The fan of a window cleaning robot blows damp air up a plastic chimney and out through slots in the roof. This part keeps that air out of the electronics beside it.

- The chimney's rim is a rectangle, 24.3 x 10.7 mm inside, with a wall of 1.5 mm.
- The flat underside of the roof lies 2 mm above the rim. The roof goes on last, straight down, and nobody can see the joint then.
- Rim and roof belong to different mouldings and may be some tenths of a millimetre out of line.
- The passage must stay free.
- Pressure: 6 kPa at most, if the slots are blocked.
- The roof comes off for repair and goes back on.
- One per robot, 50,000 a year.

The joint closes blind and must open again, so it is a soft face seal that stays on the roof: closed-cell foam with adhesive on one side. Closed cells keep the damp air from soaking through.

The foam is 3 mm thick and is squeezed to 2 mm. One third of squeeze takes up the tolerance in height and still presses the foam on the rim all round.

The window is 24.4 x 10.85 mm, just outside the rim's inner edge, so hardly any foam hangs in the air stream. The frame is 4 mm wide, though the rim has only 1.5 mm. The surplus lies outside, where it catches a rim that is out of line and gives the adhesive more area.

Inner corners are 1 mm and outer ones 5 mm, which keeps the width equal round the bends. Both outlines are cut in one stroke of a steel-rule die.

The model, in FreeCAD:

```python
"""Exhaust gasket."""

import FreeCAD as App
import Part
from FreeCAD import Vector

LEAD_IN = 0.3
VOLUTE_R = 26.7
VOLUTE_STEP = 1.7
OUTLET_X = 22.0
OUTLET_Y = -20.0
CHIMNEY_X = 8.0
PLENUM_X = -3.0
EXHAUST_GASKET_W, EXHAUST_GASKET_T = 4.0, 3.0  # squeezed to 2


def rounded(width, height, radius, thickness, grow=0):
    w, h = width + 2 * grow, height + 2 * grow
    block = Part.makeBox(w, h, thickness, Vector(-w / 2, -h / 2, 0))
    corners = [e for e in block.Edges if e.BoundBox.ZLength > thickness / 2]
    return block.makeFillet(radius + grow, corners)


CHIMNEY = (CHIMNEY_X, OUTLET_X - 1.2, -VOLUTE_R - 3.5 * VOLUTE_STEP + 1.2, OUTLET_Y - 1.2)
PLENUM = (PLENUM_X, *CHIMNEY[1:])


def exhaust_window():
    return PLENUM[1] - PLENUM[0] + 2 * LEAD_IN, PLENUM[3] - PLENUM[2] + 2 * LEAD_IN, 1


def make_exhaust_gasket():  # drawn at its free thickness
    outer = rounded(*exhaust_window(), EXHAUST_GASKET_T, grow=EXHAUST_GASKET_W)
    return outer.cut(rounded(*exhaust_window(), EXHAUST_GASKET_T))


result = make_exhaust_gasket()
Part.show(result)
```
